- Stiffens a 3 mm steel tray that stands out from a robot's bulkhead and carries a swivel castor underneath.
- Datum: the corner where the tray's top is welded to the bulkhead; x outward, z up. The part stands in the plane y = 0, in line with a 3 mm tub wall on the bulkhead's far side.
- Castor: plate 80 x 80, centred at x = 103, y = 40. The nearest nuts are 11 mm across and stand on the tray at x = 71 and 135, y = 8.
- Above: an electronics shelf at z = 40, with screw tips down to z = 36.
- Load: up to 500 N upward from the castor wheel at x = 125, braking included.
- Indoors, dry.
- 800 a year.

The castor bends the tray upward about its root, so the rib is deepest there and tapers outward. A flat 3 mm S235 blank, laser cut and welded on edge, does this without a bend.

It is 34 mm high for the first 40 mm, then falls to 12 mm at its tip, and stays 2 mm under the screw tips. At 160 mm long it passes the outer castor nuts at x = 135. At 3 mm thick it clears the nuts by 1 mm.

The inner corner is cut off by 5 mm to clear the weld between tray and bulkhead, so 29 mm of height remains at the root. If the rib carried everything alone, 500 N x 125 mm = 62.5 N m on 420 mm³ would give 149 N/mm², under S235's yield of 235. The tray takes part of that.

The part in build123d (millimetres):

```python
"""Tray rib. Origin in the corner of tray and bulkhead. It carries a castor's load into the tub's wall, with which it is in line."""

from build123d import *

PLATE = 3
RIB_L = 160
RIB_H = (34, 12)


def profile(plane, corners):
    """A sketch through corners (u, v) or (u, v, fillet radius)."""
    area = sum(a[0] * b[1] - b[0] * a[1] for a, b in zip(corners, corners[1:] + corners[:1]))
    with BuildSketch(plane) as outline:
        Polygon(*[c[:2] for c in corners[::1 if area > 0 else -1]], align=None)
        for u, v, radius in (c for c in corners if len(c) == 3):
            fillet(outline.vertices().sort_by_distance((u, v, 0))[0], radius)
    return outline.sketch


root, tip = RIB_H
with BuildPart() as rib:
    extrude(profile(Plane.XZ, [(5, 0), (RIB_L, 0), (RIB_L, tip), (RIB_L / 4, root), (0, root), (0, 5)]), amount=PLATE / 2, both=True)

result = rib.part
```
